Four cords of a 380 g garden wind chime meet at this one part. A 1.5 mm polyester cord pulls it straight up. Below, one such cord hangs straight down and must swing freely. Two more, one on each side of it, each split into two legs, which run to the corners of a 34 × 105 mm rectangle on a face 38 mm under the part's middle. The three lower cords need places of their own and must not creep off the part or chafe. The worst load is 23 N, when someone tugs at the chime. It hangs outdoors all year and must not rust. We need 20,000 a year.

A closed loop of round wire gives every cord a smooth bearing, so I bend an oval link from hard 301 stainless wire and tumble it.

- **Size:** 11 × 13 mm outside, in 2 mm wire. The bottom bend is 3.5 mm in radius inside. With the side cords hitched 33° from the middle one, the three 1.5 mm cords just fit next to each other.
- **Joint:** the ends are butted, which saves a weld. The joint is in a straight side, where no cord lies, and its 0.2 mm gap is far too narrow for a cord to slip out.
- **Strength:** the opposite side carries everything. The bending stress is 23 N × 4.5 mm / 0.785 mm³ = 132 MPa. With the bend's curvature and the direct pull it comes to about 165 MPa. Hard wire stays elastic far beyond that, so the joint stays closed.

CAD program (CadQuery, mm):

```python
"""Top ring. An oval link in the XZ plane, with its joint in the right side."""

import cadquery as cq

TOP_RING_W, TOP_RING_H, TOP_RING_WIRE = 11, 13, 2
RING_GAP = 0.2  # between the wire's ends
TOP_RING_R = (TOP_RING_W - TOP_RING_WIRE) / 2
TOP_RING_SIDE = TOP_RING_H - TOP_RING_W

r, side = TOP_RING_R, TOP_RING_SIDE / 2
path = (
    cq.Workplane("XZ")
    .moveTo(r, RING_GAP / 2)
    .lineTo(r, side)
    .threePointArc((0, side + r), (-r, side))
    .lineTo(-r, -side)
    .threePointArc((0, -side - r), (r, -side))
    .lineTo(r, -RING_GAP / 2)
)
ring = (
    cq.Workplane("XY", origin=(r, 0, RING_GAP / 2))
    .circle(TOP_RING_WIRE / 2)
    .sweep(path)
)

result = ring
```
